Two drive units, each a motor on a worm reducer weighing 45 kg together, hang side by side between the rear frame rails of an unmanned off-road vehicle and need a common seat. The rails' inner faces are 386 mm apart; below the axle line, they reach from 35 to 75 mm. Each reducer has a flat, stiff foot 103 mm below the axle, 170 mm long and 100 wide, centred 128 mm from the vehicle's middle, with four M10 threads 140 mm apart lengthwise and 74 across. Each unit reacts 370 N m about the axle at peak, and jolts triple its weight, which is centred about 200 mm ahead of the axle. Nothing may hang more than 135 mm below the axle, water must not collect, and fitters reach in by hand. Ten a year.

One folded channel does the work of two brackets and several cross bars. It is 5 mm S235, laser-cut and bent, 386 mm wide outside and 190 long, so its flanges lie against the rails. They overlap them by 30 mm in height for the welds.

The peak torque loads each row of screws with 370 / 0.14 = 2.6 kN. The stiff foot ends only 10 mm from the flange, so the floor has little free width to bend there. In the middle I cut a 130 x 100 mm drain, which leaves 90 mm of floor. Taken as simply supported, a jolt of 1.3 kN on a 65 mm lever gives 230 MPa there, just under the yield of 235. That takes the weight as centred on the foot; the motor overhangs it in front and puts the weight about 200 mm ahead, beyond the foot's end. A jolt there adds a tilt of 1.3 kN x 200 mm = 260 N m, which presses on the front of the floor and pulls at the rear screws, so the cradle is to be proof-tested with the load in that place.

Eight 11 mm holes take the M10 screws from below. With their heads the lowest point is 118 mm under the axle. Cut edges have a 0.4 mm chamfer for the fitters' hands.

The model, in FreeCAD:

```python
"""Drive cradle. X runs forward from the axle, Y left from the vehicle's middle, Z up from the ground; the axle lies at Z = 310."""

import FreeCAD as App
import Part
from FreeCAD import Vector

TYRE_R = 310
TUBE = 40
RAIL_Y = 213
RAIL_Z = 255
RAIL_TOP = RAIL_Z + TUBE / 2
RAIL_IN = RAIL_Y - TUBE / 2
EDGE_BREAK = 0.4  # the chamfer on cut edges that a hand meets
DRIVE_Y = 128
REDUCER_FOOT = 103
CRADLE_T, CRADLE_HOLE = 5, 11
CRADLE_L = 190
FOOT_BOLTS = (140, 74)
SIDES = (-1, 1)


def block(size, z, r, edges):
    """A box centred on the Z axis, standing on z, with the edges that pass the test rounded."""
    box = Part.makeBox(*size, Vector(-size[0] / 2, -size[1] / 2, z))
    return box.makeFillet(r, [e for e in box.Edges if edges(e)])


def cut_edges(part, t):
    """The square edges on both faces of a sheet of thickness t."""
    edges = []
    for e in part.Edges:
        across = abs(e.Length - t) < 0.01
        bend_line = abs(e.Length - CRADLE_L) < 0.01 and e.CenterOfMass.z < top - 0.01
        if not across and not bend_line:
            edges.append(e)
    return edges


as_cut = False

floor = TYRE_R - REDUCER_FOOT - CRADLE_T
top = RAIL_TOP - 10


def trough(half_width, z, r):
    """A block up to the cradle's top, with its two lower edges along X rounded."""
    return block((CRADLE_L, 2 * half_width, top - z), z, r,
                 lambda e: e.BoundBox.XLength > 1 and e.BoundBox.ZMax < z + 0.01)


cradle = trough(RAIL_IN, floor, 6 + CRADLE_T).cut(trough(RAIL_IN - CRADLE_T, floor + CRADLE_T, 6))

holes = [
    Part.makeCylinder(CRADLE_HOLE / 2, CRADLE_T, Vector(a * FOOT_BOLTS[0] / 2, side * DRIVE_Y + b * FOOT_BOLTS[1] / 2, floor))
    for side in SIDES for a in SIDES for b in SIDES
]
drain = block((100, 130, 20), floor - 10, 25, lambda e: e.BoundBox.ZLength > 1)
cradle = cradle.cut(holes + [drain]).removeSplitter()

if not as_cut:
    cradle = cradle.makeChamfer(EDGE_BREAK, cut_edges(cradle, CRADLE_T))

result = cradle
Part.show(result)
```
